Inside a robot's head a glowing acrylic band sits close below a camera, and its stray light must be kept from the lens. A hood round the lens, which ends 1 mm short of the visor, guards against what slips past the shade's edges. The band is 32 mm high with its top 1,282 above the floor; its back face is 210 ahead of the neck axis in the middle and slopes to 196 ahead at the sides, and a slot in that face, 14 to 18 above the band's underside, holds a loose circuit board 1.6 thick that must not lift. Two M3 screws already pass down through the band at 55 either side, 218 ahead; the head's side webs stand 86.5 from the centre plane and a tinted visor closes over the top, and the yearly need is three.

Light leaves the band upward and backward, so the shade is an angle: a 2 mm roof on the band's top and a 2 mm wall down its back. The wall follows the band's bent outline with 0.2 mm of play. Sintered nylon makes that shape without a tool, and matt black paint keeps it from reflecting.

The wall ends just above the circuit board. Under the board the lowest 14 mm of the band's back stay bare and shine into the head, and only the hood keeps that light from the lens. From it a tongue 120 mm wide and 2 mm thick reaches 4 mm into the slot. The slot has 2.4 mm left over the board, so the tongue has 0.2 mm above and below, and the board can't lift. It needs no screws of its own.

The shade is 172 mm wide, 0.5 mm clear of each web, and its front edge keeps 1 mm from the visor's inner face. Light that slips through these gaps is left to the hood. Two 3.4 mm holes let the band's own screws hold it as well, so it comes off with them when the board needs changing.

The part in build123d (millimetres):

```python
"""Band shade. It covers the band's top and back inside the head, and its tongue keeps the light board down"""

from functools import cache
from itertools import accumulate, pairwise
from build123d import *

WALL = 3  # the visor's thickness
SEAM = 1
FAR = 1600  # longer than any piece
HEAD = [(-235, 1278), (-217, 1232), (-177, 1203), (-92, 1198), (-5, 1199), (58, 1217), (104, 1275), (130, 1355), (133, 1420), (110, 1462), (60, 1480), (-10, 1472), (-90, 1447), (-151, 1414), (-199, 1369), (-226, 1323)]
HEAD_MID = (-35, 1305)
HEAD_ROWS = [(0, 1.03), (34, 1.03), (68, 1.02), (94, 1), (110, 0.96), (123, 0.89), (133, 0.79), (141, 0.66), (147, 0.5), (151, 0.3), (153, 0.08)]
VISOR_X = 95
BAND_Z, BAND_H = 1266, 32
BAND_END = -196


def both(*points):
    """Points on the left, and their twins on the right."""
    return [(hand * u, *rest) for hand in (1, -1) for u, *rest in points]


CLEAR = {3: 3.4, 4: 4.5, 5: 5.5, 6: 6.6, 8: 9, 10: 11}  # ISO 273
BOARD_T = 1.6
SHADE_T = 2
WEB_T = 8
WEB_X = VISOR_X - SEAM / 2  # the webs' outer faces
BAND_BACK, BAND_SCREWS = -210, both((55, -218))
LIGHT_SLOT = (14, 18)


def block(x, y, z):
    """A box between two values on each axis."""
    return Solid.make_box(*(abs(b - a) for a, b in (x, y, z)), Plane((min(x), min(y), min(z))))


def prism(sketch, plane, start, end):
    """A sketch laid on a plane and drawn out from start to end along the plane's normal."""
    with BuildPart() as part:
        extrude(plane.offset(start) * sketch, end - start, dir=plane.z_dir)
    return part.part


def rounded(corners, radii):
    """A polygon with a radius at each corner (0: sharp)."""
    with BuildSketch() as sketch:
        Polygon(*corners, align=None)
        for corner, radius in zip(corners, radii if isinstance(radii, list) else [radii] * len(corners)):
            if radius:
                fillet(sketch.vertices().sort_by_distance((*corner, 0))[0], radius)
    return sketch.sketch


def grown(sketch, amount):
    with BuildSketch() as wider:
        add(sketch)
        offset(amount=amount)
    return wider.sketch


def across(points):
    """The other half of an outline that is symmetric in its first coordinate."""
    return [(-u, v) for u, v in reversed(points)]


def ring_of(points):
    """A smooth closed curve through points."""
    return Wire([Edge.make_spline(points, periodic=True, parameters=list(range(len(points) + 1)))])


def skinned(rings, inset):
    """A smooth solid through rings of points, with its surface moved inward by inset."""
    grid = []
    if len(rings) > 2:
        knots = [0, *accumulate(sum((b - a).length for a, b in zip(*pair)) / len(pair[0]) for pair in pairwise(rings))]
        columns = [Edge.make_spline(list(column), parameters=knots).geom_adaptor() for column in zip(*rings)]
        stations = [a + (b - a) * k / 3 for a, b in pairwise(knots) for k in range(3)] + knots[-1:]
        rings = [[Vector(column.Value(station)) for column in columns] for station in stations]
    for before, ring, after in zip(rings[:1] + rings, rings, rings[1:] + rings[-1:]):
        moved = [point - (ring[(k + 1) % len(ring)] - ring[k - 1]).cross(after[k] - before[k]).normalized() * inset for k, point in enumerate(ring)]
        if ring is before or ring is after:
            end = Plane(moved[0], z_dir=(ring[5] - ring[0]).cross(ring[15] - ring[0]))
            moved = [point.project_to_plane(end) for point in moved]
        grid.append(moved + moved[:1])
    skin = Face.make_surface_from_array_of_points(grid, tol=0.02, min_deg=3, max_deg=3)
    return Solid(Shell([skin, *(Face(Wire([rim])) for rim in skin.edges() if (rim @ 0 - rim @ 1).length < 0.1)]))


def pins(points, diameter, start=-FAR, end=FAR, plane=Plane.XY):
    """Cylinders at points of a plane: bosses when added, holes when taken away."""
    with BuildSketch() as circles:
        with Locations(*points):
            Circle(diameter / 2)
    return prism(circles.sketch, plane, start, end)


@cache
def head(inset):
    profile = ring_of([Vector(0, y - HEAD_MID[0], z - HEAD_MID[1]) for y, z in HEAD[4:] + HEAD[:4]])
    rows = [(-x, size) for x, size in HEAD_ROWS[:0:-1]] + HEAD_ROWS
    return skinned([[Vector(x, *HEAD_MID) + profile @ (k / 40) * size for k in range(40)] for x, size in rows], inset)


def behind_band():
    back = [(70, BAND_BACK), (105, BAND_END), (200, BAND_END), (200, 0)]
    return rounded(back + across(back), [20, 20, 0, 0, 0, 0, 20, 20])


half, top, play = WEB_X - WEB_T - SEAM / 2, BAND_Z + BAND_H / 2, 0.2
low, high = top - BAND_H + LIGHT_SLOT[0] + BOARD_T + play, top - BAND_H + LIGHT_SLOT[1] - play
with BuildPart() as part:
    add(block((-half, half), (-FAR, BAND_END), (top, top + SHADE_T)) & head(WALL + SEAM))
    add(block((-half, half), (-FAR, BAND_END), (low, top)) & prism(grown(behind_band(), -play), Plane.XY, low, top))
    add(block((-60, 60), (BAND_BACK - 4, BAND_BACK + SHADE_T), (low, high)))
    add([prism(grown(behind_band(), -play - SHADE_T), Plane.XY, 0, FAR), pins(BAND_SCREWS, CLEAR[3])], mode=Mode.SUBTRACT)

result = part.part
```
